Full of wet litter, our aluminium basket weighs 37 kg. Two people carry it by a handle on each side, or a davit lifts it by a bar that joins the two handles.

Heights are from the basket's underside, and lengths from the handle's own middle. The side is flat 1.5 mm slotted sheet, 530 mm high. The bar, 4.8 mm thick and 16 mm high at its ends, meets each handle at its middle, at height 660. The bin's wall stands 30 mm outside the basket's side. On that wall two guide posts face each other 200 mm apart, 100 mm either side of the middle. The handle should run between them with about 2 mm of play and so locate the basket lengthwise.

Gloved hands, salt water, 40 a year.

One bent tube can be handle, stiffener and guide at once. I take 5052 tube, 15.9 mm in diameter with a 1.6 mm wall: it welds to the basket, fits a gloved hand and leaves 14 mm to the bin's wall.

The legs stand 180 mm apart on their centres, 196 mm over the outsides, which gives the 2 mm of play to each post. They run down to height 70, so each has 460 mm along the thin side sheet. The load enters over a long seam, and the sheet is stiffened where it rubs past the posts.

The top lies at height 660 to meet the bar, with 122 mm free above the rim for a glove. The corners are bent to a 48 mm radius, three tube diameters, which bends without wrinkling.

On the davit each handle takes half of 360 N at its middle: 180 N x 180 mm / 4 = 8.1 N m. Over a section modulus of 233 mm³ that is 35 MPa, acceptable beside a weld.

The part in build123d (millimetres):

```python
"""Basket handle. Z = 0 lies 60 mm below the basket's underside, so heights here are 60 more than those from the underside."""

from build123d import *

HANDLE_D = 15.875
HANDLE_WALL = 1.6
HANDLE_HALF = 90
HANDLE_R = 48
HANDLE_FOOT = 130
HANDLE_TOP = 720
CUT = Mode.SUBTRACT

with BuildPart() as handle:
    with BuildLine(Plane.YZ):
        FilletPolyline((-HANDLE_HALF, HANDLE_FOOT), (-HANDLE_HALF, HANDLE_TOP), (HANDLE_HALF, HANDLE_TOP), (HANDLE_HALF, HANDLE_FOOT), radius=HANDLE_R)
    with BuildSketch(Plane.XY.offset(HANDLE_FOOT)):
        with Locations((0, -HANDLE_HALF)):
            Circle(HANDLE_D / 2)
            Circle(HANDLE_D / 2 - HANDLE_WALL, mode=CUT)
    sweep()

result = handle.part
```
